Three wrist joints of a robot arm each have a removable cap, and the seam under it must keep out dust and splashes to IP54. Design the seal.

The housing is a Ø70 tube with a 4 mm wall, cut off at 10° to square, so the rim is a slightly oval flat land. Take the point where the joint's axis meets that cut as datum. The cap's edge is parallel to the rim, 2 mm wide, and flush with the housing outside. Hard stops in the cap hold it 1.0 mm off the rim; they reach out to radius 30.3, seen along the axis. They carry the screw force, and the seal must not hold them off. Service staff open the caps now and then, with steam and coffee about. Three per arm makes 1,800 a year.

The gap is fixed at 1.0 mm and the cap's edge is only 2 mm wide, so the seal has to be soft. Closed-cell EPDM foam, 1.5 mm thick, is squeezed by a third and takes up small errors in both faces without bending the cap.

The rim is a tube cut at a slant, so the ring is an ellipse, longer by 1 / cos 10°, or 1.5 %. Outside it measures 70.7 × 69.6 mm, which keeps it 0.2 mm back from the skin. It is 3.2 mm wide. That covers the cap's 2 mm edge, less those 0.2 mm, with 1.4 mm to spare inward, and still leaves 1.3 mm to the hard stops.

The shape is a flat ring with no screw holes, so a steel-rule die cuts it from sheet in one stroke. It is symmetrical about both axes and can go in either way up, which helps whoever replaces it at a counter.

The model, in build123d:

```python
"""Wrist gasket."""

from math import cos, radians
from types import SimpleNamespace as Sizes
from build123d import *

SMALL = Sizes(name="Small", screw=2.5, band=7.5, spigot=30.5, seam_screws=8, seam_screw=8, seam_z=-4.2,
              spline=25, spline_z=-1.9, spline_top=4.1, teeth=17.9, output_circle=22, output_screws=8, output_screw=12, output_seal=19,
              roller_bore=19, roller_split=25, roller_z=8.5, flange=32.5, brim_z=19.2, case_z=21.6, seat_z=31, brim_pilot=24, brim_seal=26,
              mount_circle=29.5, bolts=12, case=26.5, nose=15.5, stator=21, stator_bore=13.5, rear_circle=23.75,
              rated=10, peak=36, amps=1.6, lead="AWG22", slip_thick=0.2, slip_newtons=25)
WRIST = Sizes(name="Wrist", gear=SMALL, r=35, output=67.5, port=42.5, seam=30.5, top=54, recess=24.5,
              blend=3, screw_circle=29.3, cap_screws=(30, 20, 20))
SLANT = 10
GASKET = 1.5
GASKET_WIDTH = 3.2
size = WRIST

long, r = 1 / cos(radians(SLANT)), size.r - 0.2
with BuildPart() as part:
    with BuildSketch():
        Ellipse(r * long, r)
        Ellipse((r - GASKET_WIDTH) * long, r - GASKET_WIDTH, mode=Mode.SUBTRACT)
    extrude(amount=GASKET)

result = part.part
```
